- Carries a spring-applied brake under a lift motor, and is the fixed face that its disc rubs on.
- Datum: motor axis, on the face toward the brake; +z toward the motor.
- Brake: Ø56, three M3 screws on Ø48 at 60°, 180° and 300°. The disc's lining reaches Ø40.5, its hub is Ø22.
- Hangers: three standoffs with M4 threads at (0, ±35) and (−36, 0), ending at z = 4.8.
- Belt pulley: Ø51, turning from z = 5.8 upward.
- Four hexagonal posts, 13 across flats, pass at (±21, ±46).
- Holding torque 1 N m; 3,000 rpm when released.
- Under a closed hood, with no oil.
- 20 a year.

The disc rubs directly on this plate, so it has to be flat and free of coating. I take S235, laser-cut, and grind the face toward the brake. That face is masked when the rest is zinc plated, because zinc would smear into the lining.

The plate is 4.8 mm thick. That fills the space up to the hangers and stays 1 mm under the turning pulley. It also gives the M3 threads 1.6 diameters, so no nuts are needed on the pulley's side.

A hole of Ø24 clears the hub by 1 mm all round. The outline reaches out to the three hangers and tapers between them, so that it passes inside the four posts. The hangers' Ø4.5 holes lie outside the brake's body, where their screws can be reached from below.

The part in FreeCAD (millimetres):

```python
"""Brake plate. Its underside is the brake's friction face: ground flat, and left bare."""

import math
import FreeCAD as App
import Part
from FreeCAD import Vector

CLEAR = {3: 3.4, 4: 4.5, 5: 5.5, 6: 6.6, 8: 9}


def polar(radius, angle, centre=(0, 0)):
    return centre[0] + radius * math.cos(math.radians(angle)), centre[1] + radius * math.sin(math.radians(angle))


def circle_of(radius, count, start=0, centre=(0, 0)):
    return [polar(radius, start + 360 * k / count, centre) for k in range(count)]


def both_sides(half):
    """An outline that is symmetric about x, from its corners on the +y side."""
    return [*half, *((x, -y, *rest) for x, y, *rest in half[::-1])]


BRAKE_PLATE_T = 4.8
BRAKE_PLATE = both_sides([(30, 18, 8), (8, 43, 6), (-8, 43, 6), (-44, 8, 6)])
HANGERS = [(0, 35), (-36, 0), (0, -35)]
BRAKE_PCD = 48
BRAKE_HUB = 22
BRAKE_TAP_D = 3
BRAKE_TAPS = circle_of(BRAKE_PCD / 2, 3, 60)


def outline(corners):
    """A flat shape from its corners (x, y, radius)."""
    points = [Vector(x, y, 0) for x, y, radius in corners]
    arcs = []
    for i, (x, y, radius) in enumerate(corners):
        corner = points[i]
        back = (points[i - 1] - corner).normalize()
        ahead = (points[(i + 1) % len(points)] - corner).normalize()
        half = back.getAngle(ahead) / 2
        setback = radius / math.tan(half)
        middle = (back + ahead).normalize() * (radius / math.sin(half) - radius)
        arcs.append((corner + back * setback, corner + middle, corner + ahead * setback))
    edges = []
    for i, (start, middle, end) in enumerate(arcs):
        edges.append(Part.Arc(start, middle, end).toShape())
        edges.append(Part.LineSegment(end, arcs[(i + 1) % len(arcs)][0]).toShape())
    return Part.Face(Part.Wire(edges))


def holes(d, points):
    return [Part.makeCylinder(d / 2, BRAKE_PLATE_T, Vector(x, y, 0)) for x, y in points]


plate = outline(BRAKE_PLATE).extrude(Vector(0, 0, BRAKE_PLATE_T))
for hole in holes(BRAKE_HUB + 2, [(0, 0)]) + holes(CLEAR[4], HANGERS) + holes(BRAKE_TAP_D, BRAKE_TAPS):
    plate = plate.cut(hole)

result = plate
Part.show(result)
```
